- Raises a satellite antenna above the roof of an outdoor robot and hides its cable.
- Datum: top of the roof cap, where an M16 threaded insert 20 mm deep stands upright in a hole 26 mm deep.
- The antenna is a disc of 106 mm and 190 g. Its underside must be 54 mm above the datum. Below it is a plain spigot, 12 mm across and 10 mm long, with the cable socket in its end.
- The cable comes up through the insert with its plug already fitted; the plug needs a 10 mm passage.
- The antenna must go on without being turned, so that the cable isn't twisted, and come off for service.
- Someone may catch the disc with 200 N sideways, about 70 mm above the datum.
- Rain and sun. 50 a year.

A round part with a thread below and a socket above is lathe work. I turn it from aluminium 6061 and anodise it black for the weather.

The bore is 10 mm right through, so the plug passes. At the top a 12.1 mm pocket, 10.5 mm deep, takes the spigot. The antenna drops in straight and an M4 set screw from the side holds it, so the cable never twists.

Below, an M16 thread screws into the cap until a 26 mm shoulder seats. The thread ends in a 13 mm undercut, which is the weakest section: 200 N x 73.5 mm = 14.7 Nm gives 105 MPa, less than half the yield. The waist above narrows to 14 mm. It sees only 7 Nm and 36 MPa, so the slimmer shape costs no strength.

The part in FreeCAD (millimetres):

```python
"""Antenna stalk."""

import FreeCAD as App
import Part
from FreeCAD import Vector


def contour(profile):
    """Corners in x and z of a turned section, from (diameter, height) or (diameter, height, chamfer)."""
    points, out = [Vector(p[0] / 2, 0, p[1]) for p in profile], []
    for k, p in enumerate(profile):
        if len(p) > 2:
            for i in (-1, 1):
                along = points[(k + i) % len(points)] - points[k]
                along.normalize()
                out.append(points[k] + along * p[2])
        else:
            out.append(points[k])
    return out


def turned(profile):
    points = contour(profile)
    face = Part.Face(Part.makePolygon(points + [points[0]]))
    return face.revolve(Vector(0, 0, 0), Vector(0, 0, 1), 360)


STALK = [(10, -24), (16, -24, 1.5), (16, -3.5), (13, -3.5), (13, 0), (26, 0), (26, 20), (22, 28), (14, 34), (14, 39), (22, 45), (22, 54, 0.5), (12.1, 54), (12.1, 43.5), (10, 43.5)]
SET_SCREW_Z = 49.5

stalk = turned(STALK)
stalk = stalk.cut(Part.makeCylinder(4 / 2, 12, Vector(0, 0, SET_SCREW_Z), Vector(0, 1, 0)))

result = stalk
Part.show(result)
```
